When a drone's arm is swung by hand through 90°, a sprung ball must press it firmly home at both ends. This piece is the ball's track, fixed to the arm's aluminium casting. From the pivot axis and the casting's seat (z = 0), the 6 mm ball runs at 18 mm radius. At each end of the swing its centre should rest at z = 3.8, with 31 N on it, rising by 8.8 N for each millimetre of lift. The casting offers two 2.5 mm holes at the same radius, 25° either side of the track's middle, through a wall 1.6 mm thick at its thinnest with the motor's wires behind it, and the pocket's ceiling is at z = 2.8. Wanted: at least 0.3 N m onto each stop and release below 1 N m, greased, in damp air. Make 12,000 a year.

The ball's contact decides the material. On a ramp its 31 N become about 40 N, and Hertz's formula gives a peak near 2.2 GPa on steel. Cast aluminium would dent, so the track is a separate piece of stainless 420 hardened to 50 HRC. Metal injection moulding forms the curved track, ramps and pegs together, and tumbling smooths them.

- **Ramps.** At 40°, with friction of 0.12 (7°), the ball presses the arm home with 31 × tan 33° × 18 mm = 0.36 N m, a little less after friction in its guide.
- **Lift.** The track is 2.5 mm high, which lifts the ball 1.7 mm and leaves 0.3 mm to the ceiling. Release is hardest at the top of the straight ramp, 0.4 mm up, where the spring gives 35 N: 35 × tan 47° × 18 mm = 0.7 N m. With friction in the guide I allow 0.9 N m.
- **Crests.** A radius of 2.5 mm lets the ball roll over without a sharp edge. The contact pressure is highest there, near 3 GPa, so wear has to be tested.
- **Pegs.** Two pegs of 2.44 mm share 0.9 N m / 18 mm = 50 N, so adhesive only has to keep the cam down.

The part in build123d (millimetres):

```python
"""Detent cam."""

import math
from functools import cache
from build123d import *

DRAFT = 0.6  # degrees, unless a call gives another; this part's walls and pegs have none
LEAD_IN = 0.4  # on bores and ends that are put together
FOLD = 90
DETENT_R = 18
BALL_D = 6
RAMP_ANGLE, DETENT_LIFT = 40, 1.7
CAM_Z, CAM_W, CAM_LAND, CAM_CREST = (7.5, 10), 5, 0.9, 2.5
PEG_ANGLE = 25
PEG_D = 2.5
PEG_L = 1.6
BALL_Z = CAM_Z[1] - DETENT_LIFT + BALL_D / 2


def lean(length, draft=DRAFT):
    return abs(length) * math.tan(math.radians(draft))


def rod(root, tip, d, draft=DRAFT):
    """A boss or core pin, d across at its tip."""
    way = Vector(tip) - Vector(root)
    plane = Plane(root, z_dir=way)
    return Solid.make_cone(d / 2 + lean(way.length, draft), d / 2, way.length, plane) if draft else Solid.make_cylinder(d / 2, way.length, plane)


def post(at, root, tip, d, draft=DRAFT):
    return rod((*at, root), (*at, tip), d, draft)


def cam_arc(z, reach=FOLD / 2):
    """The outline of the ball's track on the arm's casting, with its middle on +x."""
    with BuildSketch(Plane.XY.offset(z)) as track:
        with BuildLine():
            arc = CenterArc((0, 0), DETENT_R, -reach, 2 * reach)
        SlotArc(arc, CAM_W)
    return track.sketch.face()


def pegs(middle=0):
    return [(DETENT_R * math.cos(math.radians(a)), DETENT_R * math.sin(math.radians(a))) for a in (middle - PEG_ANGLE, middle + PEG_ANGLE)]


@cache
def make_detent_cam():
    """The hardened, greased track of the detent's ball, with a ramp at each end and two pegs that carry its torque."""
    height, slope = CAM_Z[1] - CAM_Z[0], math.radians(RAMP_ANGLE)
    touch = Vector(BALL_D / 2 * math.sin(slope), BALL_Z - CAM_Z[0] - BALL_D / 2 * math.cos(slope))
    foot, crest = (touch.X + (z - touch.Y) / math.tan(slope) for z in (CAM_LAND, height))
    with BuildPart() as cam:
        extrude(cam_arc(0), amount=height, dir=(0, 0, 1))
        for s in (1, -1):
            end = Rot(0, 0, s * FOLD / 2) * Pos(DETENT_R, 0)
            with BuildSketch(Plane(end.position, x_dir=end.y_axis.direction * -s, z_dir=end.x_axis.direction * -s)) as ramp:
                Polygon((-CAM_W, 0), (foot, 0), (foot, CAM_LAND), (crest, height), (crest + 2, height), (crest + 2, height + 1), (-CAM_W, height + 1), align=None)
                fillet(ramp.vertices().sort_by_distance((crest, height))[0], CAM_CREST)
            extrude(amount=CAM_W, both=True, mode=Mode.SUBTRACT)
        for at in pegs():
            add([post(at, 0, LEAD_IN - PEG_L, PEG_D - 0.06, 0), post(at, LEAD_IN - PEG_L, -PEG_L, PEG_D - 0.06 - 2 * lean(LEAD_IN, 30), 30)])
    return cam.part


result = make_detent_cam()
```
